This piece links two rods at the corner of a toy wing. Four go into each toy, which makes 120,000 a year.

The rods end in 8.4 mm balls on 5.6 mm shafts, with a 0.8 mm blend at the neck. In each wing the free ends of two rods have their centres 87.3 mm apart. One more rod, 68.5 mm between its ball centres, and two of these joints have to bridge that distance. Measured from a straight line through the joint, a rod must swing up to 76° to either side in the wing's plane.

The corner has to stay where a child sets it. The wing's weight puts 4 N mm on it. A child of four snaps the balls in by hand with no more than 25 N, and pulls them out again, many times. Indoors, hand-washed at 30 °C.

Bridging 87.3 mm takes at least 9.4 mm between the joint's two ball centres; I use 10. The piece is an ABS barrel, 14.8 mm long and 11.8 mm across, with a round socket at each end.

A U slot, 5.7 mm wide and 4.8 mm deep, splits each end into two jaws and lets the shaft swing past 80°. The 8.33 mm seat is slightly smaller than the ball, so the jaws clamp it. By estimate a corner holds 27 N mm, and at least 11 N mm with ball and seat each 0.02 mm off. The mouth is 8.2 mm with a 25° lead-in; a ball should pass it at under 20 N and strain the jaws by 1.5%.

The barrel narrows to 8.7 mm at its waist, and the bore widens toward the sockets, which leaves thin, springy jaw roots. Two ledges, 4.6 mm apart, stop a ball that is pushed too far.

The part in build123d (millimetres):

```python
"""Joint. About the z axis. At each end a U slot along x frees the two jaws and lets a shaft swing out sideways."""

import math
from build123d import *

BALL_D = 8.4
SHAFT_D = 5.6
JOINT_L = 14.8
JOINT_D = 11.8
WAIST_D = 8.7
WAIST_H = 4.8  # from the waist to where the jaws are full
SOCKET_PITCH = 10.0
SLOT_W = SHAFT_D + 0.1
SLOT_DEPTH = 4.8
SEAT_D = BALL_D - 0.07  # ball and seat are each kept within 0.02: their steel is cut safe and fitted on first shots
SEAT_LOW = 10.0  # degrees below its middle, from where the seat falls clear of the ball
MOUTH_D = BALL_D - 0.2  # the ball snaps past it at under 20 N, and strains the jaws by 1.5%
LEAD_IN = 25.0  # degrees
BORE_D = 6.6  # at the waist
BORE_H = 2.9  # it widens with the outside up to here, and leaves a thin root, the jaws' spring
LEDGE_GAP = 4.6  # two ledges stop a ball that is pushed too far
LEDGE_H = 1.4
DRAFT = 0.5


def socket_bore():
    """The inside of one socket, from the waist at z = 0: the bore with a ledge at the foot of each jaw, the round seat, and the lip with its lead-in."""
    centre, seat_r, lip_r = SOCKET_PITCH / 2, SEAT_D / 2, MOUTH_D / 2
    low = (seat_r * math.cos(math.radians(SEAT_LOW)), centre - seat_r * math.sin(math.radians(SEAT_LOW)))
    root = (low[0] - (low[1] - BORE_H) * math.tan(math.radians(2 * DRAFT)), BORE_H)
    lip = (lip_r, centre + math.sqrt(seat_r**2 - lip_r**2))
    flare = lip_r + (JOINT_L / 2 - lip[1]) * math.tan(math.radians(LEAD_IN))
    with BuildPart() as bore:
        with BuildSketch(Plane.XZ):
            with BuildLine():
                ThreePointArc(low, (seat_r, centre), lip)
                Polyline(lip, (flare, JOINT_L / 2), (0, JOINT_L / 2), (0, 0), (BORE_D / 2, 0), root, low)
            make_face()
        revolve(axis=Axis.Z)
        with GridLocations(0, LEDGE_GAP + BALL_D, 1, 2):
            Box(BALL_D, BALL_D, 2 * LEDGE_H, mode=Mode.SUBTRACT)
    return bore.part


bore = socket_bore()
with BuildPart() as joint:
    with BuildSketch(Plane.XZ):
        with BuildLine():
            waist = Spline((WAIST_D / 2, 0), (JOINT_D / 2, WAIST_H), tangents=((0, 1), (0, 1)), tangent_scalars=(1.15, 1.15))
            Polyline(waist @ 1, (JOINT_D / 2, JOINT_L / 2), (0, JOINT_L / 2), (0, 0), waist @ 0)
        make_face()
    revolve(axis=Axis.Z)
    add(bore, mode=Mode.SUBTRACT)
    with BuildSketch(Plane.YZ):
        with Locations((0, JOINT_L / 2)):
            SlotOverall(2 * SLOT_DEPTH, SLOT_W, rotation=90)
    extrude(amount=JOINT_D, both=True, mode=Mode.SUBTRACT)
    mirror(about=Plane.XY)

result = joint.part
```
